Twelve coils are needle-wound straight onto a closed stator ring. I need the insulator that carries their end turns at the front. One per motor, 40,000 a year.

Take z = 0 at the stack's face, sizes in mm from the axis. The stack has twelve teeth, 4.2 wide, one of them at 0°, each running from the back of its tip at 18.4 to the slot's bottom at 24.6. The stack's bore is 35, with a rotor turning inside. Four holes lie at radius 26.1: a round 1.5 at 90°, a radial slot 1.5 x 2 at 270°, and round 1.5 at 210° and 330°. The sheets are 0.35 thick.

The motor body's bore round the insulator is 56. Wire is 0.45, 50 turns a tooth. The slot mouths are punched 2.2 wide. A 0.19 film lines each slot, insulates the teeth's sides and stands 0.8 out of the stack; it leaves 1.8 of the mouth. The needle is 1.4 and passes there, so nothing may stand in that lane. The coils are at mains potential and the sheets beneath are earthed. Resin is poured over everything later.

One moulded ring replaces twelve loose caps and places every tooth at once. I use flame-retardant PBT with 30 % glass, which insulates and stays stiff under the wire.

The ring is 54.4 outside and 4.5 high. Its rim holds the coils on the outside, and a cheek 0.88 thick holds them at each tooth's tip. No cheek is wider than the tip behind it, so the needle's lane stays open. Between them a saddle 1 high covers the tooth. Its top edges are rounded by 0.6, so the wire does not bend over a sharp corner.

Two pegs of 1.53 press into the round hole at 90° and the slot at 270°. The slot takes up the scatter in moulding shrinkage. Two pegs of 1 stand free in the other holes, so the ring fits one way only. All pegs reach 2.45 deep, seven sheets. Rim and cheeks have about half a degree of draft, and a flat on the rim takes the gate.

CAD program (build123d, mm):

```python
"""Front former."""

from functools import cache
from math import cos, radians, sin, tan
from build123d import *

LEAD = 0.3
REAR_BORE = 55  # the body's bore at the stack's rear end, where an insulator with the same rim has less room than in the 56 here
SLOTS = 12
SHEET = 0.35
TOOTH_W = 4.2
TIP_U = 18.4
YOKE_U = 24.6
SLOT_MOUTH = 2.2
PEG_U, PEG_D, PEG_GRIP, PEG_SHEETS, PEG_ANGLES = 26.1, 1.5, 0.03, 7, (90, 270)
KEY_PEG_D, KEY_PEG_ANGLES = 1, (210, 330)  # two thin pegs stand free in their holes, so the formers fit one way only
FORMER_D, FORMER_H, CHEEK_T, SADDLE_H, SADDLE_R = 54.4, 4.5, 0.88, 1, 0.6
GATE_U = REAR_BORE / 2 - 0.6  # a flat on the rim keeps the gate's vestige, 0.5 at most, off the body's bore; the resin buries it
UP = (Align.CENTER, Align.CENTER, Align.MIN)
CUT = Mode.SUBTRACT


def slope(angle):
    return tan(radians(angle))


def polar(r, angle):
    return r * cos(radians(angle)), r * sin(radians(angle))


HOLE_PEG, SLOT_PEG = [polar(PEG_U, a) for a in PEG_ANGLES]
KEY_PEGS = [polar(PEG_U, a) for a in KEY_PEG_ANGLES]


def turned(*profile, radii=None):
    """A solid of revolution about Z through (r, z) points; radii rounds the corners that it numbers."""
    with BuildPart() as part:
        with BuildSketch(Plane.XZ) as section:
            with BuildLine():
                Polyline(*profile, close=True)
            make_face()
            for k, r in (radii or {}).items():
                fillet(section.vertices().sort_by_distance(profile[k])[0], r)
        revolve(axis=Axis.Z)
    return part.part


def mouth_point(u, gap=SLOT_MOUTH):
    """A point on the edge of a gap along the middle of the slot."""
    return u, u * slope(180 / SLOTS) - gap / 2 / cos(radians(180 / SLOTS))


def former_tooth():
    """The saddle and the inner cheek on the tooth on +X. The cheek is no wider than the tooth's tip, so the needle passes it."""
    _, half = mouth_point(TIP_U - CHEEK_T)
    with BuildPart() as part:
        with BuildSketch(), Locations((TIP_U, 0)):
            Rectangle(CHEEK_T, 2 * half, align=(Align.MAX, Align.CENTER))
        extrude(amount=FORMER_H, taper=0.5)
        with BuildSketch(Plane.YZ.offset(TIP_U - 0.3)) as saddle:
            Rectangle(TOOTH_W, SADDLE_H, align=(Align.CENTER, Align.MIN))
            fillet(saddle.vertices().group_by(Axis.Y)[-1], SADDLE_R)
        extrude(amount=YOKE_U - TIP_U + 0.6)
    return part.part


@cache
def make_front_former():
    """One ring for all twelve teeth, pressed into the stack by two pegs and keyed by two more; z = 0 is the stack's face."""
    tip = -PEG_SHEETS * SHEET
    with BuildPart() as part:
        Cone(FORMER_D / 2, FORMER_D / 2 - FORMER_H * slope(0.6), FORMER_H, align=UP)
        with BuildSketch():
            RegularPolygon(YOKE_U, SLOTS, major_radius=False, rotation=180 / SLOTS)
        extrude(amount=FORMER_H, taper=-0.6, mode=CUT)
        with BuildSketch(), Locations((GATE_U, 0)):
            Rectangle(1, FORMER_D, align=(Align.MIN, Align.CENTER))
        extrude(amount=FORMER_H, taper=-0.6, mode=CUT)
        with PolarLocations(0, SLOTS):
            add(former_tooth())
        for places, peg in (([HOLE_PEG, SLOT_PEG], (PEG_D + PEG_GRIP) / 2), (KEY_PEGS, KEY_PEG_D / 2)):
            with Locations(*places):
                add(turned((0, 0), (peg, 0), (peg, tip + LEAD), (peg - LEAD, tip), (0, tip)))
    return part.part


result = make_front_former()
```
